Design the heat protection for the very tip of a Mars entry capsule, where the flow stagnates. The datum is the centre of the nose sphere. The finished outside must lie on a radius of 600 mm. The aluminium skin underneath has a radius of 587.8 mm, and the glue line is 0.2 mm.

At 20° from the axis the sphere runs into a cone covered with cork tiles, and the joint to them is 2 mm wide, half of it on your side. A pressure sensor's 12 mm tube comes through on the axis and ends at the surface.

Heating lasts about 100 s, and the surface may char. We need one a year. Cork sheet is available, but it can only be formed over a surface that curves one way.

The cap curves two ways. A flat cork disc laid on it would have about 26 mm too much length round its rim, so it would need slits at the hottest place. I press the cap in one piece from phenolic instead. It is about three times as dense as cork, which matters little on a piece 409 mm across.

The two radii leave 12 mm of thickness, the same everywhere: 600 mm outside and 588 mm inside.

The rim is cut along the sphere's radius, so the joint stays square to the surface. That also leans the rim 20° from the pressing direction, and the piece leaves its mould freely. The edge stops 1 mm short of the sphere's end, which is my half of the joint.

A straight 12.1 mm hole on the axis takes the sensor's tube with a thin film of sealant.

CAD program (build123d, mm):

```python
"""Nose tile. The origin is the tip of its outside, and z runs aft into the capsule; the nose sphere's centre lies at z = 600."""

import math
from collections import namedtuple
from build123d import *

def sin(degrees):
    return math.sin(math.radians(degrees))


def cos(degrees):
    return math.cos(math.radians(degrees))


def tan(degrees):
    return math.tan(math.radians(degrees))


RADIUS = 1200
NOSE_R = 600
SHOULDER_R = 60
FRONT_ANGLE, BACK_ANGLE = 70, 47  # half angles
LIP_STEP = 12  # the back shell lies this far under the shield's lip
Flank = namedtuple("Flank", "angle way r z")  # a cone through (r, z) that widens aft (way 1) or forward (way -1)
FRONT = Flank(FRONT_ANGLE, 1, NOSE_R * cos(FRONT_ANGLE), NOSE_R * (1 - sin(FRONT_ANGLE)))
FRONT_END = RADIUS - SHOULDER_R * (1 - cos(FRONT_ANGLE))
SHOULDER = (RADIUS - SHOULDER_R, FRONT.z + (FRONT_END - FRONT.r) / tan(FRONT_ANGLE) + SHOULDER_R * sin(FRONT_ANGLE))
BACK = Flank(BACK_ANGLE, -1, SHOULDER[0] + (SHOULDER_R - LIP_STEP) * cos(BACK_ANGLE), SHOULDER[1] + (SHOULDER_R - LIP_STEP) * sin(BACK_ANGLE))
BOND, SEAM = 0.2, 2  # glue line; joint between tiles, which is filled with their silicone glue
Wall = namedtuple("Wall", "tile outer core inner")  # each layer's depths under the mould line


def wall(tile, skin, core):
    a, b, c = tile + BOND, tile + skin + 2 * BOND, tile + skin + core + 3 * BOND
    return Wall((0, tile), (a, a + skin), (b, b + core), (c, c + skin))


WALL = {FRONT: wall(12, 1.5, 20), BACK: wall(8, 2.5, 15)}
STEM_D = 12
POTTING = 0.1


def polar(centre, radius, angle):
    return centre[0] + radius * cos(angle), centre[1] + radius * sin(angle)


def outline(*steps, plane=Plane.XZ):
    """A closed sketch through points; a pair of points is an arc through the first to the second."""
    with BuildSketch(plane) as sketch:
        with BuildLine():
            here = steps[0]
            for step in (*steps[1:], steps[0]):
                if isinstance(step[0], tuple):
                    ThreePointArc(here, *step)
                    step = step[1]
                elif math.dist(here, step) > 1e-6:
                    Line(here, step)
                here = step
        make_face()
    return sketch.sketch


def arc(centre, radius, start, end):
    return polar(centre, radius, (start + end) / 2), polar(centre, radius, end)


NOSE, NOSE_EDGE = (0, NOSE_R), -FRONT_ANGLE - math.degrees(SEAM / 2 / NOSE_R)


def nose_port(depth):
    return math.degrees(math.asin((STEM_D + POTTING) / 2 / (NOSE_R - depth))) - 90


depths = WALL[FRONT].tile

(outer, inner), (start, end) = (NOSE_R - depth for depth in depths), (nose_port(depth) for depth in depths)
with BuildPart() as cap:
    revolve(outline(polar(NOSE, outer, start), arc(NOSE, outer, start, NOSE_EDGE), polar(NOSE, inner, NOSE_EDGE), arc(NOSE, inner, NOSE_EDGE, end)), Axis.Z)

result = cap.part
```
